A seated rider on a lift cart works its controls at the mast in front of him. This part carries them and houses the electronics.

Datum: the mast's front face, its middle plane and this part's underside.
- Mast uprights: 30 mm square tubes from 175 to 205 mm to each side. From 101 mm up, the mast's tubes slope inwards, at 33° to the horizontal.
- Room: 130 mm back from the datum.
- Ends: a 1.5 mm side plate closes each, welded to this part and to the upright.
- Facing the rider: 8 inch terminal on a bracket with two screws 120 mm apart; 22 mm stop button; rocker switch, 19.2 x 13 mm; battery gauge, 36.5 x 24.5 mm, screws 50 mm apart.
- Inside: a circuit board, 160 x 56 mm, on six standoffs in a 75.5 x 47 mm grid, reached from the front.
- Leads enter from below, and one goes up to the terminal.
- The stop button may be struck with a fist.
- Dust; 50 a year.

One sheet with three bends forms floor, rear wall, desk and upstand. The desk slopes at 30°, so terminal and controls face the rider. The open front leaves the board within reach; a separate cover can close it.

The board stands on the 67 mm high rear wall, which has six 4.2 mm holes for pressed-in standoffs. The desk has the openings for stop button, switch and gauge, and small pilot holes for tapping screws. Three 16 mm holes in the floor and one in the desk take grommets for the leads.

The sheet is 410 mm wide, as wide as the mast, and reaches 103 mm back. Floor and desk are notched round the uprights, and the upstand's corners are cut to the sloping tubes, to which it is welded. Beside the upstand the desk's notches start 81 mm up the slope, just short of the bend. At 78 mm the desk would stop 5 mm short of the mast's tubes and leave a slit 30 mm long at each end, open to dust from above. Sealant closes the 2 to 3 mm that remain.

S235 sheet of 1.5 mm is stiffened by its folds, from side plate to side plate, against a blow on the button, and it welds to the mast. Laser cutting makes all the openings in one setting.

The model, in OpenSCAD:

```openscad
// Console. Floor, rear wall, desk and upstand; the origin lies under the front of the mast head.

$fn = 96;
eps = 0.1;

SIDES = [-1, 1];
FRAME = 30;
THIN = 1.5;
SHEET = 2;
// holes for tapping screws
PILOT_2_9 = 2.2;
PILOT_4_2 = 3.3;
DECK_HALF = 207;
MAST_Y = DECK_HALF - SHEET - FRAME / 2;
MAST_INSIDE = MAST_Y - FRAME / 2;
SHOULDER_ANGLE = 33;
CONSOLE_DEPTH = 103;
CONSOLE_REAR = 67;
CONSOLE_SLOPE = 30;
CONSOLE_TOP = 161;
CONSOLE_HALF = MAST_Y + FRAME / 2;
BRACKET_SCREWS = [for (s = SIDES) [48, s * 60]];
STOP_BUTTON_AT = [45, 150];
LIFT_SWITCH_AT = [60, -150];
LIFT_SWITCH_HOLE = [19.2, 13];
GAUGE_AT = [26, -150];
GAUGE_HOLE = [36.5, 24.5];
GAUGE_PITCH = 50;
BOARD_HOLES = [151, 47];
BOARD_Z = 34;
BOARD_SCREWS = [for (i = [-1, 0, 1], j = SIDES) [i * BOARD_HOLES[0] / 2, j * BOARD_HOLES[1] / 2]];
GROMMET_HOLE = 16;
CONSOLE_GROMMETS = [[-35, -60], [-35, 25], [-50, MAST_Y - 5]];
DESK_GROMMET = [44, 0];

function heading(p, q) = atan2(q[1] - p[1], q[0] - p[0]);
function ahead(a) = [cos(a), sin(a)];
function right(a) = [sin(a), -cos(a)];

// The polyline with its corners rounded to radius r, shifted to the left by o.
function rounded(points, r, o, steps = 24) =
    let (n = len(points))
    [
        points[0] - o * right(heading(points[0], points[1])),
        for (i = [1 : n - 2])
            let (
                a = heading(points[i - 1], points[i]),
                b = heading(points[i], points[i + 1]),
                turn = sign(b - a),
                centre = points[i] - turn * r * right(a) - r * tan(abs(b - a) / 2) * ahead(a)
            )
            for (k = [0 : steps])
                centre + (turn * r - o) * right(a + (b - a) * k / steps),
        points[n - 1] - o * right(heading(points[n - 2], points[n - 1]))
    ];

// The section of a sheet whose middle runs through the points; the inside radius is one thickness.
module folded(points, thickness) {
    one = rounded(points, 1.5 * thickness, thickness / 2);
    other = rounded(points, 1.5 * thickness, -thickness / 2);
    polygon(concat(one, [for (i = [len(other) - 1 : -1 : 0]) other[i]]));
}

// The top of the desk, x up the slope from its rear edge.
module on_desk() {
    translate([-CONSOLE_DEPTH, 0, CONSOLE_REAR])
        rotate([0, -CONSOLE_SLOPE, 0])
            children();
}

// A hole up through a sheet that lies on z = 0.
module hole(d) {
    translate([0, 0, -eps])
        cylinder(d = d, h = THIN + 2 * eps);
}

module desk_hole(at, d) {
    on_desk() translate([at[0], at[1], -THIN]) hole(d);
}

module desk_window(at, size) {
    on_desk()
        translate([at[0], at[1], 0])
            cube([size[0], size[1], 2 * THIN + 2 * eps], center = true);
}

mid = THIN / 2;
wall = mid - CONSOLE_DEPTH;
back = -FRAME - mid;
knee = CONSOLE_REAR - mid * tan(45 - CONSOLE_SLOPE / 2);
section = [
    [-2, mid],
    [wall, mid],
    [wall, knee],
    [back, knee + (back - wall) * tan(CONSOLE_SLOPE)],
    [back, CONSOLE_TOP]
];

difference() {
    rotate([90, 0, 0])
        linear_extrude(height = 2 * CONSOLE_HALF, center = true)
            folded(section, THIN);

    for (m = [0, 1]) mirror([0, m, 0]) {
        notch = CONSOLE_HALF - MAST_INSIDE + 0.5 + eps;
        translate([-FRAME - 1, MAST_INSIDE - 0.5, -eps])
            cube([FRAME + 1, notch, THIN + 2 * eps]);
        // the desk's notches start just short of its upper bend; sealant closes the 2 to 3 left to the mast's tubes
        on_desk()
            translate([81, MAST_INSIDE - 0.5, -60])
                cube([160 - 81, notch, 120]);
        // sloping shoulders of the upstand
        translate([-2 * FRAME, 0, 0])
            rotate([90, 0, 90])
                linear_extrude(height = 2 * FRAME)
                    polygon([
                        [MAST_INSIDE, CONSOLE_TOP - 36],
                        [MAST_INSIDE, CONSOLE_TOP + eps],
                        [MAST_INSIDE - (36 + eps) / tan(SHOULDER_ANGLE), CONSOLE_TOP + eps]
                    ]);
    }

    for (s = SIDES)
        desk_hole(GAUGE_AT + [0, s * GAUGE_PITCH / 2], PILOT_2_9);
    for (at = CONSOLE_GROMMETS)
        translate([at[0], at[1], 0]) hole(GROMMET_HOLE);
    for (at = BOARD_SCREWS)
        translate([-CONSOLE_DEPTH, at[0], BOARD_Z + at[1]])
            rotate([0, 90, 0])
                hole(4.2);
    desk_window(GAUGE_AT, [GAUGE_HOLE[1], GAUGE_HOLE[0]]);
    desk_hole(STOP_BUTTON_AT, 22.5);
    desk_hole(DESK_GROMMET, GROMMET_HOLE);
    for (at = BRACKET_SCREWS)
        desk_hole(at, PILOT_4_2);
    desk_window(LIFT_SWITCH_AT, LIFT_SWITCH_HOLE);
}
```
